Thirty times a year we need the part that joins a robot's wrist drive to the block with its hand. The wrist's axis is the datum, x towards the hand, and heights start at the drive's seat. The drive has a 56 mm pilot, a 90 mm flange, twelve M3 and two 4 mm pins on 83 mm, the pins on the x axis and the first M3 15° from it. The block bolts on at height 8, with M4 at (70, 0), (98, -46), (165, -46), (165, 46) and (115, 46). A circuit board, x 77 to 163 and y -17 to 39, on M3 at (82, 4), (158, -12) and (158, 34), must lie between them, and its wires leave at (108, -28). The far side takes a cap on five M3 on 77 mm, the first 22° from x towards y. A camera foot needs two M4, at x 82 and 96 and height 17, in an edge at y 52, and a small rail two M3, at heights 12.5 and 20.5, in the rear upper edge. The wrist gives up to 120 N m; keep it light and rainproof.

The plate has seats and threads on both faces and on two edges, so I mill it from 6061-T6.

The body is 18 mm thick. A round boss of 91 mm stands 8 mm out of it and carries the drive, which puts the drive's seat and the block's face at their two heights. The 56 mm bore runs right through, so the motor and brake can reach into the cap.

The board gets its own pocket, 10 mm deep, with a deeper well under its middle. It stays below the block's face. A 15 mm hole lets the wires out on the cap's side.

Elsewhere I pocket the plate down to a 5 mm skin, and the well leaves 4 mm. The far side stays closed against rain except for the bore, the wire hole and the screws. Even that 4 mm skin alone, 104 mm high and less the wire hole, sees only about 21 MPa at 120 N m.

The part in CadQuery (millimetres):

```python
"""Wrist plate. The drive's seat is at z = -6, so a height in the brief is z + 6; z grows towards the cap."""

import math
import cadquery as cq

PITCH = {3: 0.5, 4: 0.7}
CLEAR = {4: 4.5}
HEAD = {4: 7}
WRIST_BOARD = [(77, -13), (80, -17), (163, -17), (163, 39), (108, 39), (77, 11)]
WRIST_HOLES = [(82, 4), (158, -12), (158, 34)]

# The wide drive
WIDE_D = 90
WIDE_PCD, WIDE_M, WIDE_N = 83, 3, 12
WIDE_PIN_D = 4
WIDE_CUP_D = 50 + 6
WIDE_SEAT = 36 + 3 + 4  # length, plate and flange

WRIST_FACE = -49
POST_FOOT_SCREWS = [(82, 11), (96, 11)]
WRIST_IN = 2
WRIST_OUT = 20
WRIST_HALF = 52
BLOCK_FRONT = 172
WRIST_OUTLINE = [(-48, -24), (-22, -WRIST_HALF), (BLOCK_FRONT, -WRIST_HALF), (BLOCK_FRONT, WRIST_HALF), (-22, WRIST_HALF), (-48, 24)]
BLOCK_SCREWS = [(70, 0), (98, -46), (165, -46), (165, 46), (115, 46)]
WRIST_WIRE, WRIST_BAY = (108, -28), 12
WRIST_RAIL_SCREWS = [(6.5, 0), (14.5, 0)]


def polar(r, angle):
    return r * math.cos(math.radians(angle)), r * math.sin(math.radians(angle))


def ring(pcd, count, first=0):
    return [polar(pcd / 2, first + 360 * k / count) for k in range(count)]


def outline(points, radius, z0, z1):
    """A polygon from z0 to z1 with its corners rounded."""
    return (
        cq.Workplane("XY", origin=(0, 0, z0))
        .polyline(points).close()
        .extrude(z1 - z0)
        .edges("|Z").fillet(radius)
    )


def holes(points, d, z0, z1, plane="XY"):
    return cq.Workplane(plane).workplane(offset=z0).pushPoints(points).circle(d / 2).extrude(z1 - z0)


def tapped(points, m, z0, z1, plane="XY"):
    """Blind threads from z0 to z1; the tap drill goes two pitches further."""
    tip = z1 + math.copysign(2 * PITCH[m], z1 - z0)
    return holes(points, m, z0, z1, plane).union(holes(points, round(m - PITCH[m], 1), z1, tip, plane))


def counterbored(points, m, z0, seat, z1):
    return holes(points, CLEAR[m], z0, z1).union(holes(points, HEAD[m] + 1, z0, seat))


ACROSS = "XZ"  # sketches in (x, z), depths along -y
WRIST_CAP_SCREWS = ring(77, 5, 22)
WRIST_SEAT = WRIST_FACE + WIDE_SEAT
(x0, y0), (x1, y1) = WRIST_OUTLINE[4:]
WRIST_CROWN = cq.Plane(origin=((x0 + x1) / 2, (y0 + y1) / 2, 0), xDir=(0, 0, 1), normal=(y1 - y0, x0 - x1, 0))

part = outline(WRIST_OUTLINE, 4, WRIST_IN, WRIST_OUT).faces(">Z").edges().chamfer(2)
part = part.union(holes([(0, 0)], WIDE_D + 1, WRIST_SEAT, WRIST_IN))

# The cup's bore, with a lead-in at the seat
cup_r, lead = WIDE_CUP_D / 2, 0.5
bore = (
    cq.Workplane("XZ")
    .polyline([(0, WRIST_SEAT), (cup_r + lead, WRIST_SEAT), (cup_r, WRIST_SEAT + lead), (cup_r, WRIST_OUT), (0, WRIST_OUT)])
    .close()
    .revolve(360, (0, 0, 0), (0, 1, 0))
)
part = part.cut(bore)
part = part.cut(tapped(ring(WIDE_PCD, WIDE_N, 180 / WIDE_N), WIDE_M, WRIST_SEAT, WRIST_SEAT + 8))
part = part.cut(holes(ring(WIDE_PCD, 2), WIDE_PIN_D, WRIST_SEAT, WRIST_SEAT + 6.5))

# lightening
wall_r = (WIDE_D + 5) / 2
wire = (
    cq.Workplane("XY", origin=(0, 0, WRIST_IN))
    .moveTo(math.sqrt(wall_r**2 - 47**2), -47)
    .lineTo(86, -47)
    .lineTo(61, -12)
    .lineTo(61, 12)
    .lineTo(90, 38)
    .lineTo(math.sqrt(wall_r**2 - 38**2), 38)
    .threePointArc((wall_r, 0), (math.sqrt(wall_r**2 - 47**2), -47))
    .close()
    .val()
)
face = cq.Face.makeFromWires(wire)
face = face.fillet2D(5.5, face.Vertices())
lightening = cq.Solid.extrudeLinear(face, cq.Vector(0, 0, WRIST_OUT - 5 - WRIST_IN))
part = part.cut(cq.Workplane(obj=lightening))

part = part.cut(tapped(WRIST_RAIL_SCREWS, 3, 0, -7, WRIST_CROWN))
part = part.cut(tapped(POST_FOOT_SCREWS, 4, -WRIST_HALF, 10 - WRIST_HALF, ACROSS))

board = (
    cq.Workplane("XY", origin=(0, 0, WRIST_IN))
    .polyline([WRIST_BOARD[0], (96, -39), (163, -39), *WRIST_BOARD[3:]]).close()
    .offset2D(1.5, "intersection")
    .extrude(WRIST_BAY - WRIST_IN)
    .edges("|Z").fillet(3.2)
)
part = part.cut(board)
part = part.cut(outline([(88, -26), (97, -38), (152, -38), (152, 38), (110, 38), (88, 18)], 5.5, WRIST_BAY, WRIST_OUT - 4))
part = part.cut(tapped(WRIST_HOLES, 3, WRIST_BAY, WRIST_BAY + 5.2))
part = part.cut(holes([WRIST_WIRE], 15, WRIST_IN, WRIST_OUT))
part = part.cut(counterbored(BLOCK_SCREWS, 4, WRIST_OUT, WRIST_OUT - 5, WRIST_IN))
part = part.cut(tapped(WRIST_CAP_SCREWS, 3, WRIST_OUT, WRIST_OUT - 8))

result = part
```
